- Forms the end of a hubless wheel unit and carries its second bearing. Its outer end plugs the leg into the hinge, or is the leg's tip.
- Datum: leg axis; z from the wheel's middle.
- Core: two posts ending at z 11, turned to 74.35 mm, 53 mm apart, an M4 thread in each 32 mm off axis. Its own bearing must line up with this one.
- Bearing: 80 mm bore, z 8 to 18.
- Hinge collar: 97.6 mm bore from z 26.5 to 46.5; M4 screws at z 37.5, at 0, 90, 180 and 280°; at the top a 4.6 mm keyway from z 28, outside 33.4 mm radius. Its connector mount fills 37.4 mm radius.
- Connector: flange at z 26, 25 mm above the axis, holes 33.3 mm apart. Wires arrive in a 25 mm conduit.
- Leg's tip: open, or closed by a camera or tether cap with a 93 x 2 mm O-ring and four M3 screws, 42.5 mm off axis.
- Loads: 12 N m bending, 50 N from the wheel.
- Forty a year.

The two bearings have to share one axis although they sit on separate pieces. I sinter the cap oversize in PA12, then turn the journal, the 74.4 mm pilot recess and the seating web in one set-up, so the posts centre it within 0.05 mm.

A 6 mm web takes the two M4 screws. Under 12 N m the posts' edges give a 26 mm lever, so each screw pulls about 230 N.

The spigot is 97.2 mm across with a narrower, grooved nose for an O-ring, and has holes for four M4 inserts. Its 76 mm recess clears the collar's mount and holds two bosses for the connector.

The O-ring is for a camera or tether cap only: at 97 mm across it is loose in the hinge collar. Such a cap is screwed to the end face, whose four blind holes are 4 mm wide for M3 inserts: in a 3.4 mm clearance hole an M3 screw finds no thread. They leave 2 mm of nylon to the O-ring's groove.

The connector must not be what lines up the leg. A 4 mm rib at the top reaches z 40, so it enters the keyway 12 mm before the leg is home; the connector's shells meet only in the last 5 mm.

The part in FreeCAD (millimetres):

```python
"""End cap. Carries a wheel's second bearing. Its spigot goes into the knuckle, or is the leg's open tip. With stock: its blank, which has no groove yet."""

import math
import FreeCAD as App
import Part
from FreeCAD import Vector

BODY_R = 51  # tubes and core flanges
PLAY = 0.3  # between printed faces that slide or plug together
LEAD = 0.5  # lead-in chamfers
PRESS = 0.09  # on the diameter of a pressed seat; shoulders keep the ring when the nylon lets go
END_PLAY = 0.3  # of a wheel's bearings, so that the cap seats on its posts
STOCK = 0.5  # a sintered blank has this much more on each face that is cut
CLEAR = {2: 2.2, 2.5: 2.9, 3: 3.4, 4: 4.5}
TAPPING_PILOT = 2.3
INSERT_D = {3: 4, 4: 5}
BEARING_BORE, BEARING_WIDTH, BEARING_RING = 80, 10, 3  # 6816
BEARING_Z = 8
HUB_HALF = BEARING_Z + BEARING_WIDTH
FLANGE_Z0, FLANGE_Z1, SPIGOT_END = 19, 26.5, 46
SPIGOT_R, NOSE_R, STEP_Z0, STEP_Z1 = 48.6, 47.9, 39.6, 40.9  # the O-ring sits on a narrower nose
RADIAL_Z = 37.5
RADIAL_TURNS = (0, 90, 180, 280)
GROOVE_D = 93
GROOVE_W = 2.7
GROOVE_Z = 42.8
CORE_BORE_R, SLOT_W, POST_X, POST_PILOT, CAP_WEB = 37.2, 53, 32, 3, 6
WIRE_HOLE_D, WIRE_HOLE_Y = 22, 25
CONDUIT_WALL = 1.5
CONDUIT_Z1 = 15
SOCKET_Z = 26
CONDUIT_D = WIRE_HOLE_D + 2 * CONDUIT_WALL
CAP_RECESS_R, CAP_HOLE_R = 38, 42.5
RIB_W, RIB_R, RIB_Z0, RIB_Z1, RIB_LEAD = 4, 34, 20, 40, 1.2  # a rib in the recess clocks the leg in its knuckle before the connector meets
DSUB_H = 12.5
DSUB_HOLE_X = 16.65


def polar(r, angle):
    return r * math.cos(math.radians(angle)), r * math.sin(math.radians(angle))


def rod(at, d, z0, z1, way=Vector(0, 0, 1)):
    """A round bar along way, from z0 to z1 as measured from a point."""
    return Part.makeCylinder(d / 2, z1 - z0, at + way * z0, way)


def turned(points):
    """The solid of revolution inside these corners, given as (radius, height)."""
    corners = [Vector(r, 0, z) for r, z in points]
    face = Part.Face(Part.makePolygon(corners + corners[:1]))
    return face.revolve(Vector(0, 0, 0), Vector(0, 0, 1), 360)


def radial_places(r):
    """The four screws round a spigot, as (point, direction), heads outward."""
    return [(Vector(*polar(r, turn), RADIAL_Z), Vector(*polar(1, turn), 0)) for turn in RADIAL_TURNS]


def tapered(at, width, height, length, lead):
    """A bar along z from a point, its far end drawn in by lead; with a negative lead it flares there."""
    rims = []
    for z, inset in ((0, 0), (length - abs(lead), 0), (length, lead)):
        x, y = width / 2 - inset, height / 2 - inset
        corners = [at + Vector(*p, z) for p in ((-x, -y), (x, -y), (x, y), (-x, y))]
        rims.append(Part.makePolygon(corners + corners[:1]))
    return Part.makeLoft(rims, True, True)


def journal_faces(bore, ring, start, end):
    """Turned faces, as (radius, place along the axis): a bearing's journal from its lead-in at start, and its shoulder at end."""
    journal = (bore + PRESS) / 2
    return [(journal - LEAD, start), (journal, start + math.copysign(LEAD, end - start)), (journal, end), (bore / 2 + ring, end)]


def seat_faces(d, start, end, lead=LEAD):
    """The same for a bored seat, without its shoulder."""
    return [(d / 2 + lead, start), (d / 2, start + math.copysign(lead, end - start)), (d / 2, end)]


POST_END = BEARING_Z + POST_PILOT
CAP_FACES = journal_faces(BEARING_BORE, BEARING_RING, BEARING_Z, HUB_HALF + END_PLAY)
CAP_SEAT = seat_faces(2 * CORE_BORE_R, BEARING_Z, POST_END, PLAY)
SPIGOT_FACES = [(NOSE_R - LEAD, SPIGOT_END), (NOSE_R, SPIGOT_END - LEAD), (NOSE_R, STEP_Z1), (SPIGOT_R, STEP_Z0), (SPIGOT_R, FLANGE_Z1), (BODY_R, FLANGE_Z1)]


def spigot_profile():
    """Outside of a core or cap, from the bearing's shoulder on: flange and spigot."""
    return [(BEARING_BORE / 2 + BEARING_RING, FLANGE_Z0), (BODY_R, FLANGE_Z0), *reversed(SPIGOT_FACES), (0, SPIGOT_END)]


def seal_groove(side):
    place, z0, z1 = Vector(0, 0, side * GROOVE_Z), -GROOVE_W / 2, GROOVE_W / 2
    return rod(place, 2 * BODY_R, z0, z1).cut(rod(place, GROOVE_D, z0, z1))


SOCKET_HOLES = [Vector(side * DSUB_HOLE_X, WIRE_HOLE_Y, SOCKET_Z) for side in (-1, 1)]
stock = ()

web, back, wire_hole = POST_END, POST_END + CAP_WEB, Vector(0, WIRE_HOLE_Y, 0)
cap = turned([(0, web), *reversed(CAP_SEAT), *CAP_FACES, *spigot_profile()])
if stock:
    cap = cap.multiFuse(list(stock)).removeSplitter()
else:
    cap = cap.cut(seal_groove(1))
cap = cap.cut(turned([(0, back), (CORE_BORE_R, back), (CORE_BORE_R, FLANGE_Z0), (CAP_RECESS_R, FLANGE_Z0 + 1),
                      (CAP_RECESS_R, SPIGOT_END), (0, SPIGOT_END)]))

slot_z0 = back - CAP_WEB - STOCK
slot = rod(Vector(0, 0, 0), 2 * CORE_BORE_R, slot_z0, back)
slot = slot.common(Part.makeBox(SLOT_W, 2 * BODY_R, back - slot_z0,
                                Vector(-SLOT_W / 2, WIRE_HOLE_Y - DSUB_H / 2 - 2 * BODY_R, slot_z0)))
slot = slot.cut(rod(wire_hole, CONDUIT_D + 2 * CONDUIT_WALL, slot_z0, back))
cap = cap.cut(slot)
for x in (-POST_X, POST_X):
    cap = cap.cut(rod(Vector(x, 0, 0), CLEAR[4], slot_z0, back))
for at, way in radial_places(SPIGOT_R):
    cap = cap.cut(rod(at, INSERT_D[4], -9, 1, way))

# Seat of the conduit, two bosses for the socket behind it, and the rib
cap = cap.cut(rod(wire_hole, CONDUIT_D + PLAY, 0, CONDUIT_Z1))
cap = cap.cut(rod(wire_hole, WIRE_HOLE_D, web, back))
cap = cap.multiFuse([rod(place, 6.6, back - SOCKET_Z, 0) for place in SOCKET_HOLES]).removeSplitter()
for place in SOCKET_HOLES:
    cap = cap.cut(rod(place, TAPPING_PILOT, -10, 0))
rib = tapered(Vector(0, RIB_R + RIB_W / 2 + 0.75, RIB_Z0), RIB_W, RIB_W + 1.5, RIB_Z1 - RIB_Z0, RIB_LEAD)
cap = cap.fuse(rib).removeSplitter()

# Holes for the M3 inserts that hold a camera or tether cap
for turn in (30, 150, 210, 330):
    cap = cap.cut(rod(Vector(*polar(CAP_HOLE_R, turn), 0), INSERT_D[3], SPIGOT_END - 10, SPIGOT_END))

result = cap.removeSplitter()
Part.show(result)
```
